Two upright posts keep a lifting conveyor bed in place sideways while cylinders raise it by 25 mm. Please design the post.

Take the underside of its carrier plate as datum, with the bed down. The plate is 15 mm thick and takes a countersunk M10 × 30 screw from above. The post hangs from it into an oil-soaked bronze bush, bore 25 mm, which lies 35 to 55 mm below the datum, with a rubber wiper above it. Below the bush there is free depth to 100 mm, in a 30 mm hole.

The cylinders don't keep step. One end of the bed may lead by the full 25 mm over the 2500 mm between posts, and the post must not jam even then. Side load: up to 600 N at the bush. Sawdust all round. We build 80 a year.

Jamming decides the diameter. A full lead of 25 mm over 2500 mm tilts the post by 10 mrad. At 24.7 mm it would have 0.3 mm of play in a 20 mm long bush, which allows 15 mrad. That is enough for one post, but not for the pair. The tilt takes 20 × 0.01 = 0.2 mm of the play, which would leave ±0.05 mm in each bush, or 0.1 mm between the two. The tilted posts, however, cross the bushes 2500 / cos(10 mrad) − 2500 = 0.125 mm further apart. They would therefore bind at a lead of about 23.6 mm, even if they were perfectly centred with the bed level. So I make the post 24.5 mm, with 0.5 mm of play. That leaves 0.3 mm between the two, and so 0.175 mm for errors in setting them.

The post can then stand 0.25 mm off the bush's centre, and at full lead 0.25 + 7 × 0.01 = 0.32 mm at the wiper's lip, 7 mm above the bush. I therefore ask the wiper's designer for a lip 23.8 mm across when free. It still closes on the post all round, since 24.5 − 2 × 0.32 = 23.86 mm.

The length follows from the stroke. With the bed up, the bush's lower end is 55 + 25 = 80 mm below the plate. At 90 mm the post still reaches 10 mm past it.

With the bed up, the 600 N act 70 mm below the plate and bend the post at its tapped end with 600 × 70 / 1404 = 30 N/mm², so strength is no issue. Wear is: sawdust gets past any wiper in time. I therefore use hardened shaft steel, turned, ground and hard chromed. Chamfers of 1 mm lead it through wiper and bush. An M10 thread 18 mm deep takes the 15 mm of screw that pass the plate.

The part in CadQuery (millimetres):

```python
"""Guide post."""

import math
import cadquery as cq

M = {3: (3, 0.5), 4: (4, 0.7), 5: (5, 0.8), 6: (6, 1), 8: (8, 1.25), 10: (10, 1.5), 12: (12, 1.75), 16: (16, 2), 20: (20, 2.5)}  # ISO 261: diameter, pitch
RUN_OUT, DRILL_POINT = 3, 118  # pitches of core hole under a blind thread; the drill's angle
LEAD_IN = 1
BUSH_BORE = 25
GUIDE_ROD_TAP = 18
POST_L = 90
POST_D = BUSH_BORE - 0.5  # the pair is free to tilt 10 mrad, the full lead, though it then crosses the bushes 0.125 further apart


def core(size):
    """The tap drill of a thread."""
    return round(size[0] - size[1], 1)


def tap(size, length):
    """Blind threads, with the core hole and the drill's point beyond them."""
    r, depth = core(size) / 2, length + RUN_OUT * size[1]
    point = r / math.tan(math.radians(DRILL_POINT / 2))
    return (
        cq.Workplane("XZ")
        .polyline([
            (0, 0),
            (size[0] / 2, 0),
            (size[0] / 2, -length),
            (r, -length),
            (r, -depth),
            (0, -depth - point),
        ])
        .close()
        .revolve(360, (0, 0, 0), (0, 1, 0))
    )


post = (
    cq.Workplane("XY")
    .circle(POST_D / 2)
    .extrude(-POST_L)
    .faces("<Z or >Z")
    .edges()
    .chamfer(LEAD_IN)
    .cut(tap(M[10], GUIDE_ROD_TAP))
)

result = post
```
